Two round tie bars run across the lifting carriage of a container mover, through its side plates. Each bar end needs something that keeps the bar in place and stops the side plate from moving outward along it.

The bar is 30 mm in diameter, with an M10 thread 20 mm deep in the centre of its end. That end lies flush with the outer face of a welded boss, 85 mm in diameter and bored 30.6 mm. Take 14 kN as the worst outward push on one side; that is the full closing force of a clamp.

Containers are handled close by, so nothing should stand out that can catch. The place is wet and dirty. Four per machine make 160 a year.

A plain disc over the bar's end does this, held by one M10 countersunk screw. I turn it from C45 bar, part it off, face it and plate it with zinc.

At 56 mm it laps the boss by nearly 13 mm all round, yet stays well inside the boss's 85 mm edge. The thickness is 8 mm, because the countersunk head is 6.2 mm deep and must sink fully with metal left under it. Nothing then stands above the disc, and a 2 mm chamfer on its outer edge lets things slide off.

At 14 kN the screw's stress area of 58 mm² carries 241 MPa, well below the 640 MPa yield of class 8.8.

The model, in FreeCAD:

```python
"""Pin cap."""

import FreeCAD as App
import Part
from FreeCAD import Vector

CLEAR = {3: 3.4, 4: 4.5, 5: 5.5, 6: 6.6, 8: 9, 10: 11, 12: 13.5, 16: 17.5, 20: 22}  # ISO 273, medium
SUNK = 2.24
SMALL_CAP = (56, 8)


def sunk(shape, m, z, places):
    r, head = CLEAR[m] / 2, SUNK * m / 2
    depth = head - r  # 90 degree countersink
    for x, y in places:
        shape = shape.cut(Part.makeCylinder(r, z + 1, Vector(x, y, -1)))
        shape = shape.cut(Part.makeCone(r, head, depth, Vector(x, y, z - depth)))
    return shape


size = SMALL_CAP
m = 10

d, t = size
cap = Part.makeCylinder(d / 2, t)
top = [e for e in cap.Edges if abs(e.BoundBox.ZMin - t) < 0.01]
cap = cap.makeChamfer(t / 4, top)
cap = sunk(cap, m, t, [(0, 0)])

result = cap
Part.show(result)
```
